- The moving blade of bypass pruning shears for green wood up to 20 mm and soft 1.5 mm wire. It must be replaceable. 50,000 a year.
- Datum: pivot axis; the blade slides on z = 0 and its handle's seat is at z = −3. +y points to the tips. Positions are at the everyday opening.
- A 10 mm bush reaches up to z = −0.5 at the pivot. Three 3 mm pins carry the torque, at (14.5, 29.6), (−10, 4.6) and (10, −4.6).
- The flat seat ends 13.75 mm from the pivot between 185° and 265°, where a wall's foot rises.
- The fixed hook's inner curve has a radius of 54.3 mm about (35.6, 50). It turns 32.5° clockwise to shut and must then cover the edge; its tip is 73.5 mm from the pivot.
- After 10° of further opening, a stop on the hook handle, on the −22° ray and 17.4 to 22 mm out, must meet the blade.
- Torque 37.5 N m; sap and rain.

Sap and damp rule out carbon steel, so the blade is stainless 420, blanked, hardened to 54 HRC, then ground on faces, bore and bevel.

The convex edge has a radius of 44 mm. With the hook's curve it holds a 10 mm shoot 37 mm from the pivot. The 22° bevel lies on the back, so the sliding face stays flat up to the edge.

The outer pin hole is 3.1 mm and the two inner ones 3.03 mm. The play, 0.05 mm to a side at 33 mm and 0.015 mm at 11 mm, allows nearly the same angle, so all three pins share the torque. The bore is 10.06 mm.

The hub's radius is 13.5 mm, which clears the foot of the handle's wall by 0.25 mm. A heel with its face on the −12° ray meets the stop after 10° of opening.

A notch of 1.6 mm radius lies below the bevel, 20 mm from the pivot. There 37.5 N m gives about 1,860 N for wire, and the fine edge is spared.

The part in FreeCAD (millimetres):

```python
"""Blade."""

from math import asin, atan2, cos, degrees, hypot, radians, sin

import FreeCAD as App
import Part
from FreeCAD import Vector


def polar(radius, angle):
    return radius * cos(radians(angle)), radius * sin(radians(angle))


def turned(x, y, angle):
    c, s = polar(1, angle)
    return x * c - y * s, x * s + y * c


STEEL = 3  # blade and counter blade
PINS = [(14.5, 29.6), polar(11, 155), polar(11, -25)]  # the two beside the pivot
HEEL_ANGLE, HEEL_FROM, HEEL_TO, HEEL_R = -12, 16.5, 22, 1.5  # the heel's face lies on this ray, the hook handle's stop 10° further back
EDGE = (36.9, 28, 44)
EDGE_BEVEL = (104, 85, -0.05, -22)  # start and arc round the edge's centre, land, angle; it lies behind
NOTCH = (-6.3, 19.2, 1.6)  # cuts wire
SPINE, SPINE_ANGLE = 17, -5
BLADE_HUB = [(*PINS[1], 4), (0, 0, 13.5), (*PINS[2], 4)]  # clears the foot of the blade handle's wall
PIN_HOLES = [3.1, 3.03, 3.03]  # in the blade; the play grows with the radius, so that all three pins bear at once
BUSH_D = 10
BLADE_BORE = BUSH_D + 0.06  # the bush's free end is oversize


def belt(circles):
    """The outline of a taut belt round the circles."""
    following = circles[1:] + circles[:1]
    runs = []
    for (x0, y0, r0), (x1, y1, r1) in zip(circles, following):
        dx, dy = x1 - x0, y1 - y0
        way = degrees(atan2(dy, dx) + asin((r0 - r1) / hypot(dx, dy)))
        ox, oy = polar(1, way - 90)
        runs.append((way, Vector(x0 + ox * r0, y0 + oy * r0, 0), Vector(x1 + ox * r1, y1 + oy * r1, 0)))
    edges = []
    for (way, a, b), (next_way, c, _), (x, y, r) in zip(runs, runs[1:] + runs[:1], following):
        # counterclockwise round a positive radius, clockwise round a negative one
        turn = (next_way - way) % (360 if r > 0 else -360)
        mx, my = polar(r, way - 90 + turn / 2)
        edges.append(Part.LineSegment(a, b).toShape())
        edges.append(Part.Arc(b, Vector(x + mx, y + my, 0), c).toShape())
    return Part.Wire(edges)


def bevel(circle, start, arc, land, angle):
    """What the wheel takes off along a circular edge. The face rises from z = land; a negative angle falls."""
    x, y, radius = circle
    dx, dz = polar(1, 180 - angle)
    reach = (STEEL + 0.5) / abs(dz)
    near = Vector(radius - dx * 0.04, 0, land - dz * 0.04)
    far = Vector(radius + dx * reach, 0, land + dz * reach)
    outside = radius + 1
    profile = Part.makePolygon([near, far, Vector(outside, 0, far.z), Vector(outside, 0, near.z), near])
    wheel = Part.Face(profile).revolve(Vector(0, 0, 0), Vector(0, 0, 1), arc)
    wheel.rotate(Vector(0, 0, 0), Vector(0, 0, 1), start)
    wheel.translate(Vector(x, y, 0))
    return wheel


def on_spine(along, radius):
    return (*turned(SPINE - radius, along, SPINE_ANGLE), radius)


def on_heel(along, radius):
    return (*turned(along, radius, HEEL_ANGLE), radius)


HEEL = [on_heel(HEEL_FROM, -HEEL_R), on_heel(HEEL_TO, HEEL_R), on_spine(4, -HEEL_R)]
BLADE = [*BLADE_HUB, *HEEL, on_spine(69.6, 1.3), EDGE, (-5.3, 22.2, 1.5), (*NOTCH[:2], -NOTCH[2]), (-5.2, 16, 1.5)]

blade = Part.Face(belt(BLADE)).extrude(Vector(0, 0, -STEEL))
blade = blade.cut(bevel(EDGE, *EDGE_BEVEL))
for (x, y), diameter in zip([(0, 0), *PINS], [BLADE_BORE, *PIN_HOLES]):
    blade = blade.cut(Part.makeCylinder(diameter / 2, STEEL + 2, Vector(x, y, -STEEL - 1)))

result = blade
Part.show(result)
```
